A rubber wiper keeps grit out of a telescopic mast. Something rigid must press it up against the collar above, and must go on and off with the mast assembled.

Datum: the mast's axis.
- The sliding tube is 320 mm square.
- The wiper is 5 mm thick, 436 mm square outside, with a 318 mm opening. At least 20 mm of its lip must be free to bend both ways.
- The collar has twelve M8 threads round a 412 mm square: at each corner and 68.7 mm either side of each side's middle.
- A 6 mm deflector strip is to be welded underneath, 182 to 188 mm from the axis, on two opposite sides.
- 24 a year.

With the tube in place a closed frame cannot be fitted, so the frame is split into two equal U-shaped halves that slide in from the sides. Each is cut back 0.4 mm at the joint, so the halves do not meet before the screws line up.

A half is laser-cut from 6 mm S235. Its outside follows the 436 mm wiper. The opening is 362 mm, which leaves 22 mm of lip free and keeps the steel 21 mm from the moving tube. The remaining band is 37 mm wide, enough for the 9 mm screw holes and for the deflector strip near its inner edge.

Six holes in each half use all twelve threads in the collar and press the rubber evenly.

The model, in build123d:

```python
"""Upper wiper frame."""

from build123d import *

CLEAR = {5: 5.5, 6: 6.6, 8: 9, 10: 11, 12: 13.5, 16: 17.5, 20: 22}  # ISO 273 medium
NECK = 380
MID = 320
MAST_WALL = 10
COLLAR_RIM = 28
WIPER_FRAME_T = 6


def border(x, y, count):
    """Evenly spaced points round a rectangle, count to a side."""
    steps = [2 * k / (count - 1) - 1 for k in range(count)]
    return [(i * x, j * y) for i in steps for j in steps if abs(i) == 1 or abs(j) == 1]


def outline(*corners):
    """A polygon; a third number at a corner is its radius."""
    points = [c[:2] for c in corners]
    if sum(a[0] * b[1] - a[1] * b[0] for a, b in zip(points, points[1:] + points[:1])) < 0:
        points.reverse()
    with BuildSketch(mode=Mode.PRIVATE) as sketch:
        Polygon(*points, align=None)
        for x, y, r in [c for c in corners if len(c) == 3]:
            fillet(sketch.vertices().sort_by_distance((x, y, 0))[0], r)
    return sketch.sketch


def pad(sketch, height, z=0, plane=Plane.XY):
    extrude(plane.offset(z) * sketch, height, dir=plane.z_dir)


def pocket(sketch, height, z=0, plane=Plane.XY):
    extrude(plane.offset(z) * sketch, height, dir=plane.z_dir, mode=Mode.SUBTRACT)


def drill(plane, d, points, depth, sink=0):
    """Holes into the face that the plane lies on; sink is the diameter of a 90 degree countersink."""
    with Locations(*[plane * Pos(x, y) for x, y in points]):
        Cylinder(d / 2, depth, align=(Align.CENTER, Align.CENTER, Align.MAX), mode=Mode.SUBTRACT)
        if sink:
            Cone(d / 2, sink / 2, (sink - d) / 2, align=(Align.CENTER, Align.CENTER, Align.MAX), mode=Mode.SUBTRACT)


def plate(sketch, t, *holes, windows=()):
    """A flat piece on z = 0; each set of holes is (diameter, points) or (diameter, points, countersink)."""
    with BuildPart() as part:
        pad(sketch, t)
        for window in windows:
            pocket(window, t)
        for d, points, *sink in holes:
            drill(Plane.XY.offset(t), d, points, t, *sink)
    return part.part


def wiper_screws(tube):
    return border(tube / 2 + COLLAR_RIM - 12, tube / 2 + COLLAR_RIM - 12, 4)


tube = NECK
t = WIPER_FRAME_T
opening = MID + 42
radius = 2 * MAST_WALL
gap = 0.4

a, b = tube / 2 + COLLAR_RIM, opening / 2
shape = outline((gap, -a), (a, -a, 12), (a, a, 12), (gap, a), (gap, b), (b, b, radius), (b, -b, radius), (gap, -b))

result = plate(shape, t, (CLEAR[8], [p for p in wiper_screws(tube) if p[0] > 0]))
```
